- Lid of a fume cup: it hangs the cup on a steel filling lance and holds the lance's earth connection.
- Datum: the lance's axis and the cup's top face.
- Lance: 12 mm, with a bare groove 5.2 mm wide and 10.6 mm in diameter, its middle 15 mm above the datum face. The lid's hold on the lance must seat there. An earth wire with an M5 ring comes from the left and must join the bare steel.
- Cup: 115 mm across, 0.25 kg, with three M5 threads on an 80 mm circle, one of them straight in front. Its 6 mm vent hole lies 30 mm to the right and 26 mm to the front; a G1/8 hose elbow with 6 mm of thread goes above it.
- A post stands 68 mm behind the axis.
- Worst load: 483 N upward, if the cup lands on a crooked bottle.
- Flowing isopropanol charges the lance, and its vapour is flammable.
- 40 a year.

This disc touches a lance that moving solvent charges, in flammable vapour. Ordinary polypropylene would hold charge, so it is turned from a static-dissipative grade, which also resists isopropanol.

A 30 mm hub, 14 mm high, stands on the plate. Its 12.2 mm bore slides over the lance. An M5 set screw at half its height seats in the bare groove, fixes the cup's height and makes the earth contact. A 25 mm screw stands 15 mm out of the hub, enough for two nuts and the ring.

With 483 N from below, the screw presses on 8.9 mm of hub wall with 11 MPa on average (483 / (5 x 8.9)) and several times that at the bore, which is to be tested.

The plate is 8 mm thick, so the elbow's 6 mm thread does not reach the cup. Three countersunk M5 screws hold the cup. The 120 mm disc stays 8 mm clear of the post.

The model, in build123d:

```python
"""Cup disc."""

from build123d import *

UP = (0, 0, 1)
DOWN = (0, 0, -1)
LEFT = (-1, 0, 0)
LOW = (Align.CENTER, Align.CENTER, Align.MIN)
CUT = Mode.SUBTRACT
CLEAR = {3: 3.4, 4: 4.5, 5: 5.5, 6: 6.6, 8: 9}
SUNK_HEAD = 2.24  # ISO 10642, in diameters
G18 = 9.73
LANCE_D = 12
DISC_D = 120
DISC_Z = 1400
DISC_T = 8
DISC_HUB = (30, 14)
CUP_SCREW_CIRCLE = 80
CUP_VENT_AT = (30, -26)
SET_SCREW_Z = DISC_Z + DISC_T + DISC_HUB[1] / 2


def facing(point, way, across=None):
    """A place whose z points along way, and whose x along across."""
    return Plane(point, x_dir=across, z_dir=way).location


def around(circle, count, start=45):
    return [tuple(spot.position)[:2] for spot in PolarLocations(circle / 2, count, start).local_locations]


def boss(points, way, d, length, mode=Mode.ADD):
    with Locations(*[facing(point, way) for point in points]):
        Cylinder(d / 2, length, align=LOW, mode=mode)


def disc(d, z0, z1, mode=Mode.ADD):
    with Locations((0, 0, z0)):
        Cylinder(d / 2, z1 - z0, align=LOW, mode=mode)


def drill(points, way, d, depth):
    boss(points, way, d, depth, CUT)


def countersink(points, way, d, depth):
    """Clearance holes for ISO 10642 screws."""
    drill(points, way, CLEAR[d], depth)
    with Locations(*[facing(point, way) for point in points]):
        Cone(SUNK_HEAD * d / 2, d / 2, 0.62 * d, align=LOW, mode=CUT)


def level(points, z):
    return [(x, y, z) for x, y in points]


with BuildPart() as plate:
    disc(DISC_D, 0, DISC_T)
    disc(DISC_HUB[0], DISC_T, DISC_T + DISC_HUB[1])
    disc(LANCE_D + 0.2, 0, DISC_T + DISC_HUB[1], CUT)
    drill([(0, 0, SET_SCREW_Z - DISC_Z)], LEFT, 5, DISC_HUB[0])
    countersink(level(around(CUP_SCREW_CIRCLE, 3, 30), DISC_T), DOWN, 5, DISC_T)
    drill([(*CUP_VENT_AT, 0)], UP, G18, DISC_T)

result = plate.part
```
